- Lower skin of a drone's chassis. With a 1.5 mm plate above, it joins two cross beams and two side rails. 100 a year.
- Datum: chassis centre, x forward, y left.
- Front beam covers x 111 to 155, rear beam −128 to −172. M4 threads at x 116.5, 149.5, −133.5 and −166.5, all at y ±15.
- Rails are 6 mm thick, centred on y ±44, from x −122 to 104. M3 threads at x −112, −68, −38, −19, 19, 38 and 96; Ø3 spring pins at x ±31.
- A circuit board with its plugs, x −82 to 88 and 74 wide, must drop out downward. So must a Ø13 socket at x 94, y −20. A separate tray closes the way from below, reaching x −89 to 106.
- Fast yaw twists the chassis by 22 N m, again and again. Landings push the rails sideways.
- Outdoors, in spray.

The twist has to pass through a plate with a large hole in it, so the hole's shape matters most. I cut the plate by laser from 1.5 mm 6061, 329 × 96 mm, and anodise it against the spray.

The hatch runs from x −85 to 102 and is 77 mm wide. It clears the board, its plugs and the socket, and leaves a 9.5 mm strip under each rail. The rails stop at x 104 and the front beam starts at 111, so there the plates alone carry the load round the corner. The front corners therefore get R16. Behind, 43 mm of plate remain before the beam, and R3 is enough.

Screw holes are clearance size, 4.5 and 3.4 mm. The four spring-pin holes are Ø3 and drilled in a jig, because the pins must carry the rails' sideways load without slip.

CAD program (CadQuery, mm):

```python
"""Belly plate."""

import cadquery as cq

CLEARANCE = {3: 3.4, 4: 4.5, 5: 5.5}
BEAM_X = {"front": (111, 155), "rear": (128, 172)}  # inner and outer wall
BEAM_SCREW_IN = 5.5
KEEL_SCREW_Y = 15
PLATE_T = 1.5
BELLY_HALF = 48
RAIL_Y = 44
RAIL_KEEL_X, RAIL_TRAY_X, RAIL_COVER_X = (-112,), (-38, -19, 19, 38), (-68, 96)  # the tray ties the two rails together across the hatch
RAIL_BOTTOM_X = RAIL_KEEL_X + RAIL_TRAY_X + RAIL_COVER_X
RAIL_PIN_X = (-31, 31)
RAIL_PIN_D = 3
HATCH_X = (-85, 102)
HATCH_HALF = 38.5
HATCH_R = (3, 16)  # rear and front corners; the front ones lead the front beam's load into the rails


def slab(xs, half):
    """A block of the plate's thickness between two x, symmetric in y."""
    return cq.Workplane("XY", origin=(xs[0], 0, 0)).box(
        xs[1] - xs[0], 2 * half, PLATE_T, centered=(False, True, False)
    )


def beam_screws(end, wall, y):
    """Two screws in the inner (0) or the outer (1) wall."""
    x = BEAM_X[end][wall] + (BEAM_SCREW_IN if wall == 0 else -BEAM_SCREW_IN)
    return [(x if end == "front" else -x, side * y) for side in (1, -1)]


def keel_screws(end):
    return beam_screws(end, 0, KEEL_SCREW_Y) + beam_screws(end, 1, KEEL_SCREW_Y)


def rail_points(xs):
    return [(x, y) for x in xs for y in (RAIL_Y, -RAIL_Y)]


RAIL_PINS = rail_points(RAIL_PIN_X)
CRADLE_SCREWS, KEEL_SCREWS = keel_screws("front"), keel_screws("rear")

hatch = (
    slab(HATCH_X, HATCH_HALF)
    .edges("|Z and <X").fillet(HATCH_R[0])
    .edges("|Z and >X").fillet(HATCH_R[1])
)

result = (
    slab((-BEAM_X["rear"][1] - 1, BEAM_X["front"][1] + 1), BELLY_HALF)
    .edges("|Z").fillet(3)
    .cut(hatch)
    .faces(">Z").workplane(origin=(0, 0, 0))
    .pushPoints(CRADLE_SCREWS + KEEL_SCREWS).hole(CLEARANCE[4])
    .faces(">Z").workplane(origin=(0, 0, 0))
    .pushPoints(rail_points(RAIL_BOTTOM_X)).hole(CLEARANCE[3])
    .faces(">Z").workplane(origin=(0, 0, 0))
    .pushPoints(RAIL_PINS).hole(RAIL_PIN_D)
)
```
